Where the front and rear shells of a robot's bell-shaped skirt meet at the hip, something behind the seam must keep their edges flush. The shells are 3 mm ABS and meet with a 0.6 mm gap in the robot's side plane, from 530 to 672 mm above the floor; their outside is an oval of 228 x 210 mm (half width, half depth) at 500, 197 x 179 at 582 and 163 x 142 at 664. The front shell is fitted first and for good, while the rear one slides on from behind and must come off for service. A collar bonded over the rear shell's top slides in under the torso's foot and keeps the shell from tilting out. A trolley may press the free edge with 50 N; two seams a robot make 300 pieces a year.

The shells curve both ways at the hip, so a flat strip would touch only at its corners. Sintered nylon follows the surface without a tool, and 300 small pieces a year don't pay for one.

The strip is 3 mm thick and 36 mm wide, centred on the seam. Half of it is bonded behind the front shell, and the rear shell slides over the other half. Its outer face lies 0.2 mm inside both shells, which is the bond line on one side and running room on the other. With no screws, it stops the rear edge only from going in; outward, the collar holds the shell's top, and below that only the shell's own stiffness holds the edge. That misses the brief: a rear shell formed a little wide stands proud of the front one. The strip must get a boss with an M3 insert 10 mm behind the seam, at about 580 mm, and the rear shell a screw into it, which comes out for service. A like boss in front of the seam, left empty, lets the same piece still fit both hips. It reaches from 550 to 660 mm, a little short of the seam's ends.

At worst 50 N press on its free edge, 18 mm from the bond: 900 N mm. Even if only 30 mm of its length helps, that is 20 MPa, which PA12 carries.

It is symmetrical about the seam, so the same piece turned round fits the other hip.

CAD program (CadQuery, mm):

```python
"""Hip strip."""

import math
import cadquery as cq

WALL = 3
BOND = 0.2
SKIRT = [(8, 285, 285), (90, 285, 285), (172, 284, 284), (254, 279, 277), (336, 268, 261), (418, 251, 238), (500, 228, 210), (582, 197, 179), (664, 163, 142), (746, 126, 100)]  # z, half width, half depth
STRIP_W = 36
STRIP_T = 3
HIP_SPAN = (550, 660)


def neighbours(rows):
    return zip([rows[0], *rows], rows, [*rows[1:], rows[-1]])


def inset_rows(rows, inset):
    """Ovals (z, half width, half depth), moved inward square to the surface through them."""
    return [(row[0], *(row[i] - inset * math.hypot(1, (high[i] - low[i]) / (high[0] - low[0])) for i in (1, 2))) for low, row, high in neighbours(rows)]


def skirt_body(inset=0):
    ovals = [
        cq.Workplane("XY", origin=(0, 0, z)).ellipse(wide, deep).val()
        for z, wide, deep in inset_rows(SKIRT, inset)
    ]
    return cq.Workplane(obj=cq.Solid.makeLoft(ovals))


def lap_strip(body, region):
    """Lies behind a seam of body(inset), bonded to the front shell. The rear shell slides over it."""
    return body(WALL + BOND).intersect(region).cut(body(WALL + BOND + STRIP_T))


def strip_region(low, high):
    return cq.Workplane("XY", origin=(0, 0, low)).box(400, STRIP_W, high - low, centered=(False, True, False))


def make_hip_strip():
    return lap_strip(skirt_body, strip_region(*HIP_SPAN))


result = make_hip_strip()
```
